- Upright pivot of a swinging arm that lifts a simulator's cockpit; it also shows an encoder the arm's angle.
- Datum: underside of the lower bearing, z up.
- Roller bearings, 40 × 80 × 28 mm, at z 0 and z 348. A spring presses the upper one down with 2 kN.
- Two plates are to be held together on the shaft: a stop fork (z 219 to 269) and the arm (269 to 319). Both have 50 mm bores; the arm has a 14 mm keyway. Screws and a dowel between the two carry the end stops' torque from fork to arm.
- Encoder: 20 mm bore, reaching up to z 430.
- Load at 372 mm from the axis, z 352: 5.2 kN up or down, 2.5 kN level. A belt adds 2.5 kN level at z 294.
- The belt drives the arm directly.
- Swing ±20°. 36 a year.

The arm's overhang decides the size. 5.2 kN at 372 mm is 1.9 kN m, which the bearings, 348 mm apart, answer with 5.6 kN each. With the belt's share, about 1.25 kN m bends the shaft where it enters the fork. At 50 mm diameter that is 102 MPa, comfortable for a smooth bar of 42CrMo4. But the collar's inner corner lies just there, and the load reverses: with only a turning tool's 0.4 mm radius it would see about 3.6 × 102 = 370 MPa, too near the steel's fatigue limit. A 2 mm radius brings the peak down to about 2.15 × 102 = 220 MPa. The collar's underside, where the shaft bends nearly as hard, tapers into it with a 5 mm radius.

A collar of 62 mm carries the fork. To clear the 2 mm radius, the fork's bore needs a 2.5 mm chamfer at its lower end, which is asked of the fork's designer. That leaves the fork a seat 3.5 mm wide; on a 58 mm collar it would be 1.5 mm. An M50 × 1.5 thread above the arm takes a shaft nut, which clamps both plates on the collar. The drive torque never enters the shaft, so the 40 mm keyseat only keeps arm and encoder in step.

The ends step down to 40.01 mm bearing seats, and the top to a 20 mm stub for the encoder. The long blank is turned with the tailstock, threaded and keyed; then the seats are ground.

The part in CadQuery (millimetres):

```python
"""Rocker shaft."""

import math
import cadquery as cq

BEARING_2208 = (40, 80, 28)
GUIDE_35 = dict(wide=34, high=29, waist=25, screw=8, sink=12, top=48, gap=7.5, block=70, long=112, steel=80, holes=50, deep=12)
TABLE_Z = 122
TABLE_THICK = 28
RING_HIGH = 28
RING_Z = TABLE_Z + TABLE_THICK - 3
FLANGE_Z = RING_Z + RING_HIGH
FLANGE_HIGH = 12
SADDLE_Z = FLANGE_Z + FLANGE_HIGH
SADDLE_HIGH = 25
RAIL_BAR = (50, 20)
RADIAL_Z = SADDLE_Z + SADDLE_HIGH + GUIDE_35["top"]
PLATE = 12
BOX_Z, DECK_Z = RADIAL_Z + RAIL_BAR[1], 700
WALL_Z = BOX_Z + PLATE
ROCKER_Z = 569
ROCKER_THICK = 50
HUB_BORE = 50
ROCKER_TOP = ROCKER_Z + ROCKER_THICK
FORK_THICK = 50
ROCKER_KEY, ROCKER_KEY_Z = 40, 592
FORK_Z = ROCKER_Z - FORK_THICK
CUP_FLOOR = 8
PRELOAD_SPRING = (66, 78, 4)  # as fitted; it takes up tolerance and growth of the frame that holds the bearings
SHAFT_Z = WALL_Z + CUP_FLOOR
UPPER_BEARING_Z = DECK_Z - PLATE - CUP_FLOOR - PRELOAD_SPRING[2] - BEARING_2208[2]


def keyseat(d, z, wide, long, deep):
    """DIN 6885 A, on the +x side of a shaft along z."""
    return cq.Workplane("YZ", origin=(d / 2 - deep, 0, z)).slot2D(long, wide, 90).extrude(deep + 1)


seat, wide = BEARING_2208[0] + 0.01, BEARING_2208[2]  # k5 seats
collar, upper = FORK_Z - SHAFT_Z, UPPER_BEARING_Z - SHAFT_Z
nut, end = ROCKER_TOP - SHAFT_Z, DECK_Z + 30 - SHAFT_Z
hub = (HUB_BORE - 0.03) / 2
tangent = 5 * math.tan(math.radians(22.5))  # of the R5 below the collar's 45 degree cone
slope = tangent * math.sqrt(0.5)

shaft = (
    cq.Workplane("XZ")
    .moveTo(0, 0)
    .lineTo(seat / 2 - 1, 0)
    .lineTo(seat / 2, 1)
    .lineTo(seat / 2, wide)
    .lineTo(25, wide)
    .lineTo(25, collar - 16 - tangent)
    .tangentArcPoint((25 + slope, collar - 16 + slope), relative=False)
    .lineTo(31, collar - 10)
    .lineTo(31, collar)
    .lineTo(hub + 2, collar)
    .tangentArcPoint((hub, collar + 2), relative=False)  # the fork's bore clears this radius with a 2.5 chamfer
    .lineTo(hub, nut - 5)
    .lineTo(23.75, nut - 5)
    .lineTo(23.75, nut - 1)
    .lineTo(25, nut - 1)
    .lineTo(25, nut + 13)
    .lineTo(23.75, nut + 14.25)  # M50 x 1.5
    .lineTo(23.75, upper)
    .lineTo(seat / 2, upper)
    .lineTo(seat / 2, upper + wide - 1)
    .lineTo(seat / 2 - 1, upper + wide)
    .lineTo(10, upper + wide)
    .lineTo(10, end - 1)
    .lineTo(9, end)
    .lineTo(0, end)
    .close()
    .revolve(360, (0, 0), (0, 1))
    .cut(keyseat(HUB_BORE, ROCKER_KEY_Z - SHAFT_Z, 14, ROCKER_KEY, 5.5))
)

result = shaft
```
